A plastic cap closes the electronics end of a robot joint, and this part seals it.
1. The casting offers a flat oval land, 146.6 × 142.1 mm outside and about 139.8 × 135 mm inside. It slopes at 15° along its length, and is 2.9 mm wide at its high end and about 4 mm at its low end.
2. The cap's lip reaches down round the land with 0.1 mm of play. Just inside that lip a step about 1.8 mm wide faces the land, 1.3 mm above it when the cap is down.
3. Only four M3 screws pull the cap down, and they stand on pillars inside, so the cap can't be drawn tighter to make up for a poor seal.
4. Dust and splashing water stay out (IP54), also after the cap has been opened for repair.
5. Needed: 1,000 a year.

The gap is fixed at 1.3 mm by the pillars, and four small screws in a plastic cap can't press a hard seal evenly round 450 mm of edge. So the seal has to be soft and thicker than its gap. I take closed-cell foam sheet, 2 mm thick: shut to 1.3 mm it is squeezed by 35%, which takes up unevenness in the moulding at little force.

The outline follows the land's own oval, 146.6 × 142.1 mm, so the cap's lip locates it without glue. The ring is 3.8 mm wide. That covers the land, but for a sliver along its outer edge at the low end. At the sides the step presses on the ring's outer 1.7 mm, and the lip keeps the ring from sliding out from under it. At the high end the land's edge lies further in, and only about 0.9 mm of foam is squeezed between step and land. The squeezed band still closes all round, but that is its weakest place, and the first to look at if water gets in. A flat shape with two plain ovals needs only a simple cutting die.

The model, in CadQuery:

```python
"""Shoulder cap gasket."""

import math
import cadquery as cq

WIDE_PLAY = 0.1
CAP_DRAFT = 0.8
CAP_GAP = 0.5
CAP_LIP = 1.2
CAP_PILOT = 2.5
GASKET = 2

R = 145 / 2
RIM = 56.5
SLANT = 15
WALL = 5


def tan(angle):
    return math.tan(math.radians(angle))


def cap_foot():
    """The level, below all of the rim, from which the cap's draft starts."""
    return RIM - R * tan(SLANT) - 5


def cap_r(z):
    return R + 0.2 - (z - cap_foot()) * tan(CAP_DRAFT)


def pilot_size():
    """The oval on the slanted rim that the cap's lip fits over: its half length and half width."""
    r, lean = cap_r(RIM) - CAP_LIP - WIDE_PLAY, (CAP_PILOT - CAP_GAP) / 2 * tan(SLANT)
    return r / math.cos(math.radians(SLANT)) - lean, r


(along, across), width = pilot_size(), WALL - CAP_LIP

result = (
    cq.Workplane("XY")
    .ellipse(along, across)
    .ellipse(along - width, across - width)
    .extrude(GASKET)
)
```
